400,000 a year of a small shaft that carries a toy quadcopter's propeller above its driving gear.

All heights are from the gear's lower face, z up. The gear's bore is 2.01 mm and 3.1 mm long, and must grip without glue. Two oiled bronze bushes, 2.0 mm bore, sit at z 3.25 to 5.75 and z 14.45 to 16.95. A collar pressed on from above must stop at z 17.1; its bore is 1.87 mm, with a flat 0.705 mm from the axis. The propeller's hub stands on the collar at z 18.1. Its bore is 2.0 mm, with a flat 0.8 mm from the axis, and is free up to z 26.4. A 1 mm screw crosses hub and shaft at z 22.5, square to the flat.

The propeller pulls up with 0.45 N at 5,700 rpm. Torque is 5 mN m running and 12 mN m at starting. Below the gear there is a free hole of 4.8 mm. Expect damp grass.

The shaft must run in oiled bushes after landing in wet grass, so it is stainless steel 304. At this quantity it is headed from wire, which forms the 3.4 x 0.7 mm head without waste. That head holds about as much metal as 2 mm of the wire, a short upset. It stops the gear from slipping off downward.

A knurl 2.1 mm across and 3 mm long grips the gear's 2.01 mm bore with 0.09 mm of interference. Above it the shaft is ground to 1.96 mm, which gives 0.04 mm of play in the bushes.

From z 17.1 up, a flat lies 0.75 mm from the axis. It does two jobs: its shoulder stops the collar, and it brings the hub's hole in line with the 1.05 mm cross hole. The screw turns the hub: with the hub centred it takes up its play within 2°, while the flat would touch only after nearly 5°. The shaft ends at z 26.2 with a chamfer, so bushes, collar and hub start easily.

CAD program (CadQuery, mm):

```python
"""Rotor shaft. Headed, knurled in the gear's bore, and ground where it runs and on its flat; z = 0 is the head's bearing face, which meets the gear's lower face.
GEAR_Z, RING_Z and HUB_Z count from a level 5 mm above that."""

import cadquery as cq

LEAD_IN = 0.35
GEAR_Z = -5
SHAFT_D, SHAFT_L, KNURL_D, KNURL_L, SHAFT_HEAD_D, SHAFT_HEAD_H = 1.96, 26.2, 2.1, 3, 3.4, 0.7
FLAT_X = 0.75
RING_Z = 12.1
RING_H = 1
HUB_Z = RING_Z + RING_H
HUB_SCREW = (1, 6)
CROSS_Z = 4.4


def turned(points):
    """The outline (radius, z) revolved about z."""
    return cq.Workplane("XZ").polyline(points).close().revolve(360, (0, 0, 0), (0, 1, 0))


FLAT_Z, CROSS_HOLE_Z, CROSS_HOLE_D = RING_Z - GEAR_Z, HUB_Z + CROSS_Z - GEAR_Z, HUB_SCREW[0] + 0.05

r, knurl, head = SHAFT_D / 2, KNURL_D / 2, SHAFT_HEAD_D / 2
shaft = turned([(0, -SHAFT_HEAD_H), (head - 0.2, -SHAFT_HEAD_H), (head, 0.2 - SHAFT_HEAD_H), (head, 0), (knurl, 0), (knurl, KNURL_L - 0.2),
                (r, KNURL_L), (r, SHAFT_L - LEAD_IN), (r - LEAD_IN, SHAFT_L), (0, SHAFT_L)])
flat = cq.Workplane("XY", origin=(FLAT_X, 0, FLAT_Z)).box(SHAFT_D, SHAFT_D, SHAFT_L, centered=(False, True, False))
cross_hole = cq.Workplane("YZ", origin=(0, 0, CROSS_HOLE_Z)).circle(CROSS_HOLE_D / 2).extrude(SHAFT_D, both=True)

result = shaft.cut(flat).cut(cross_hole)
```
